This plate joins the lift cylinder of an AGV drive unit to the slewing ring above it. Origin: the ring's axis, at its underside.
- Ring: bore 608, outside 708, 24 M16 threads on 644.
- Cylinder: register 279.9 × 48, starting at z −58. Its 295 collar pushes up there with 196 kN, 380 at most. Its clamp ring has eight M16 screws on 334.
- Four guide sleeves, spigots 98.09, at (±177, ±177): 4.6 kN m each.
- Bracket screws: M10 from below at (±78, ±188); two M8 at radius 280, 44 apart, at 75°.
- Sockets: M25 × 1.5 at (−186, ±96); M16 × 1.5 at (−186, −57), (−56, 256), (122, 246).
- Swivel stop at ±165°: a fixed block, 144 long and 36 wide, at radius 385 and 26°, down to z −12. Force 31 kN.
- Wheels rise to z −20 where |x| > 306 and |y| < 95.
- 120 a year, indoors.

Ring, cylinder and guides must be square to each other, so a flame-cut S355 blank has the ring's seat and the main bores milled in one set-up. Then the underside, where the cylinder pushes, is milled parallel and the rim is thinned.

Inside a diameter of 606 the plate is 60 thick, where the cylinder pushes and the guides bend it. The rim under the ring is 38. A raised pilot of 607.8 × 2 centres the ring.

The guide bores set the 606: they reach radius 299.3. A thick part of 592 would end at 296 and leave each bore a gap 39 wide and 20 high with knife edges. 606 closes the bores with 3.7 mm of wall and stays 6 mm clear of the ring screws' counterbores, and the reliefs trim it at |x| = 300, 6 mm clear of the wheels.

Over each wheel a relief 20 deep brings the underside to z −18, which leaves 2 mm. Six ring screws fall there. Their counterbores are deeper and take low heads, flush with the relief.

The stop is a nose, part of the plate, reaching out to 402. Its flanks are angled to lie flat on the block's ends at 165°. They touch over about 26 × 11.5 mm: 31,000 / 300 = 103 MPa. The nose's roots have R6. Open edges are broken by 0.5 for the fitter's hands. So are the four upright corners where the reliefs run out through the rim: left sharp, three would be edges of 68°, and the one at the nose's root an edge of 85°.

The part in CadQuery (millimetres):

```python
"""Guide plate. z = 0 is the underside of its boss."""

from math import asin, atan2, cos, degrees, hypot, radians, sin
import cadquery as cq

PITCH = {4: 0.7, 5: 0.8, 6: 1, 8: 1.25, 10: 1.5, 12: 1.75, 16: 2}
TAP_DRILL = {4: 3.3, 5: 4.2, 6: 5, 8: 6.8, 10: 8.5, 12: 10.2, 16: 14}
CLEAR = {4: 4.5, 6: 6.6, 8: 9, 10: 11, 12: 13.5, 16: 17.5}
COUNTERBORE = {8: 15, 10: 18, 12: 20, 16: 26}
M16_FINE = (16, 1.5, 14.5)
M25_FINE = (25, 1.5, 23.5)
LEAD_IN = 1
PORT_DEPTH = 15
EDGE_BREAK, CORNER_R = 0.5, 3  # on cut edges and plate corners that a hand meets
POST_XY = 177
GUIDE_SPIGOT_D = 98
RING_TOP = 620
RING_H = 70
RING_STEP = 10
RING_BORE = 608
RING_INNER_PCD = 644
RING_HOLES = 24
RING_TURN = 3.5
PLATE_D, PLATE_RIM_T = 710, 40
PLATE_T, PLATE_BOSS_D = 60, 606  # inside its rim the plate is thicker, out past the guide bores
WHEEL_RELIEF_X, WHEEL_RELIEF_W, WHEEL_RELIEF_DEPTH, WHEEL_RELIEF_R = 300, 264, 20, 10  # room under the rim for the wheels as they rock
RING_PILOT_D, RING_PILOT_H = RING_BORE - 0.2, 2
RING_Z = RING_TOP - RING_STEP - RING_H
PLATE_TOP = RING_Z + RING_PILOT_H
PLATE_Z, RIM_Z = PLATE_TOP - PLATE_T, PLATE_TOP - PLATE_RIM_T
SWIVEL_RANGE = 165
BLOCK_L = 144
NOSE_REACH = 402
NOSE_ROOT_R = 6
BLOCK_ANGLE = RING_TURN + 1.5 * 360 / RING_HOLES
HARNESS_X = -186
POWER_INLET_Y = 96
POWER_INLETS = [(HARNESS_X, side * POWER_INLET_Y) for side in (-1, 1)]  # front drive, rear drive
FEEDBACK_INLETS, BUS_INLET = [(HARNESS_X, -57), (-56, 256)], (122, 246)  # front drive, rear drive; swivel encoder
SIGNAL_INLETS = [*FEEDBACK_INLETS, BUS_INLET]
CLAMP_SCREW_R = 167
CLAMP_SCREWS = 8
PILOT_D = 280
PILOT_RELIEF = (290, 10)
FOOT_SCREW_X = 78
FOOT_SCREW_Y = 188
ENCODER_ANGLE = 75
ARM_SCREW_AT = 280
ARM_SCREW_PITCH = 44


def polar(r, angle):
    return r * cos(radians(angle)), r * sin(radians(angle))


def circle_of(r, count, first=0):
    return [polar(r, first + 360 * k / count) for k in range(count)]


def hole(points, z, d, depth, from_below=False):
    """Cutters for plain holes that enter the metal on the level z."""
    return cq.Workplane("XY", origin=(0, 0, z)).pushPoints(points).circle(d / 2).extrude(depth if from_below else -depth)


def lead_in(points, z, d, size=LEAD_IN, from_below=False):
    """Cutters for the countersunk mouths of holes on the level z."""
    inward = cq.Vector(0, 0, 1 if from_below else -1)
    return cq.Workplane("XY").newObject(
        [cq.Solid.makeCone(d / 2 + size, d / 2, size, cq.Vector(x, y, z), inward) for x, y in points]
    )


def drill_depth(d, depth):
    return depth + 2 * PITCH[d]


def flat_at(edge, *levels):
    """Whether the edge lies flat on one of those levels."""
    return any(all(abs(edge.positionAt(t).z - z) < 1e-4 for t in (0, 0.5, 1)) for z in levels)


POSTS = [(sx * POST_XY, sy * POST_XY) for sx, sy in ((-1, -1), (1, -1), (1, 1), (-1, 1))]
RING_INNER_HOLES = circle_of(RING_INNER_PCD / 2, RING_HOLES)
LOW_SCREW_HOLES = [(x, y) for x, y in RING_INNER_HOLES if abs(x) > WHEEL_RELIEF_X]  # over the wheels the heads are low
RING_SCREW_HOLES = [point for point in RING_INNER_HOLES if point not in LOW_SCREW_HOLES]
CLAMP_HOLES = circle_of(CLAMP_SCREW_R, CLAMP_SCREWS, 0)
FOOT_HOLES = [(sx * FOOT_SCREW_X, sy * FOOT_SCREW_Y) for sy in (1, -1) for sx in (-1, 1)]
ARM_HOLES = [(ARM_SCREW_AT, side * ARM_SCREW_PITCH / 2) for side in (-1, 1)]
ARM_PLATE_HOLES = [polar(hypot(x, y), ENCODER_ANGLE + degrees(atan2(y, x))) for x, y in ARM_HOLES]
FOOT_SINK = 13
RING_SINK = 17
LOW_HEAD_H = 9
PLATE_BOSS_H, LOW_SINK = RIM_Z - PLATE_Z, WHEEL_RELIEF_DEPTH + LOW_HEAD_H


def nose_corner(reach, side):
    """A point of the flank that lies flat on the stop block's end."""
    short = radians(180 - SWIVEL_RANGE)
    return reach, side * (reach * sin(short) - BLOCK_L / 2) / cos(short)


NOSE_ROOT_ANGLE = 180 - SWIVEL_RANGE - degrees(asin(BLOCK_L / PLATE_D))  # where a flank meets the round rim
RELIEF_END = ((PLATE_D ** 2 - WHEEL_RELIEF_W ** 2) ** 0.5 / 2, WHEEL_RELIEF_W / 2)  # where a relief's side runs out through the rim
RELIEF_END_HALF = degrees(atan2(*RELIEF_END)) / 2  # half the angle of the upright corner there
RELIEF_TOP = PLATE_BOSS_H + WHEEL_RELIEF_DEPTH
RIM_TOP = PLATE_T - RING_PILOT_H


def is_rim_edge(edge):
    middle = edge.positionAt(0.5)
    return flat_at(edge, PLATE_BOSS_H, RIM_TOP) or (
        flat_at(edge, RELIEF_TOP) and hypot(middle.x, middle.y) > PLATE_D / 2 - 1
    )


wheel_reliefs = (
    cq.Workplane("XY")
    .pushPoints(circle_of(WHEEL_RELIEF_X + WHEEL_RELIEF_W / 2, 2))
    .rect(WHEEL_RELIEF_W, WHEEL_RELIEF_W)
    .extrude(RELIEF_TOP)
    .edges("|Z")
    .fillet(WHEEL_RELIEF_R)
)

# the rim with its stop nose, drawn along +X and then turned into place
part = (
    cq.Workplane("XY", origin=(0, 0, PLATE_BOSS_H))
    .moveTo(*polar(PLATE_D / 2, NOSE_ROOT_ANGLE))
    .threePointArc((-PLATE_D / 2, 0), polar(PLATE_D / 2, -NOSE_ROOT_ANGLE))
    .lineTo(*nose_corner(NOSE_REACH, -1))
    .lineTo(*nose_corner(NOSE_REACH, 1))
    .close()
    .extrude(RIM_TOP - PLATE_BOSS_H)
    .edges("|Z").edges("<X").fillet(NOSE_ROOT_R)
    .edges("|Z").edges(">X").fillet(CORNER_R)
    .rotate((0, 0, 0), (0, 0, 1), BLOCK_ANGLE + 180)
    .cut(wheel_reliefs)
)
part = part.edges().filter(is_rim_edge).chamfer(EDGE_BREAK)

# breaks the upright corners
for sx in (-1, 1):
    for sy in (-1, 1):
        part = part.cut(
            cq.Workplane("XY")
            .box(2 * EDGE_BREAK * cos(radians(RELIEF_END_HALF)), 4 * EDGE_BREAK, WHEEL_RELIEF_DEPTH + 1, centered=(True, True, False))
            .rotate((0, 0, 0), (0, 0, 1), -sx * sy * RELIEF_END_HALF)
            .translate((sx * RELIEF_END[0], sy * RELIEF_END[1], PLATE_BOSS_H - 1))
        )

# seat of the slewing ring
ring_pilot = (
    cq.Workplane("XY", origin=(0, 0, RIM_TOP))
    .circle(RING_PILOT_D / 2)
    .extrude(RING_PILOT_H)
    .faces(">Z").edges()
    .chamfer(EDGE_BREAK)
)

# the thick part, trimmed by the reliefs
boss = (
    cq.Workplane("XY")
    .circle(PLATE_BOSS_D / 2)
    .extrude(PLATE_BOSS_H + 2 * EDGE_BREAK)  # reaches into the rim, past its broken edges
    .cut(wheel_reliefs)
    .faces("<Z").edges()
    .chamfer(EDGE_BREAK)
)
part = part.union(ring_pilot).union(boss)

CENTRE = [(0, 0)]
part = (
    part
    .cut(hole(CENTRE, 0, PILOT_D, PLATE_T, from_below=True))
    .cut(lead_in(CENTRE, 0, PILOT_D, from_below=True))
    .cut(hole(CENTRE, PLATE_T, *PILOT_RELIEF))
    .cut(lead_in(CENTRE, PLATE_T, PILOT_RELIEF[0], EDGE_BREAK))
    .cut(hole(POSTS, PLATE_T, GUIDE_SPIGOT_D, PLATE_T))
    .cut(lead_in(POSTS, PLATE_T, GUIDE_SPIGOT_D))
)
for points, size in ((POWER_INLETS, M25_FINE), (SIGNAL_INLETS, M16_FINE)):
    part = part.cut(hole(points, PLATE_T, size[0], PORT_DEPTH)).cut(hole(points, PLATE_T, size[2], PLATE_T))

# counterbored screw holes
for points, z, d, sink in (
    (RING_SCREW_HOLES, PLATE_BOSS_H, 16, RING_SINK),
    (LOW_SCREW_HOLES, PLATE_BOSS_H, 16, LOW_SINK),
    (FOOT_HOLES, 0, 10, FOOT_SINK),
):
    part = (
        part
        .cut(hole(points, z, CLEAR[d], PLATE_T, from_below=True))
        .cut(hole(points, z, COUNTERBORE[d], sink, from_below=True))
    )
part = part.cut(lead_in(RING_SCREW_HOLES, PLATE_BOSS_H, COUNTERBORE[16], EDGE_BREAK, from_below=True))

# tapped holes
part = (
    part
    .cut(hole(CLAMP_HOLES, 0, 16, 36, from_below=True))
    .cut(hole(CLAMP_HOLES, 0, TAP_DRILL[16], PLATE_T, from_below=True))
    .cut(hole(ARM_PLATE_HOLES, 0, 8, 23, from_below=True))
    .cut(hole(ARM_PLATE_HOLES, 0, TAP_DRILL[8], drill_depth(8, 23), from_below=True))
)

result = part
```
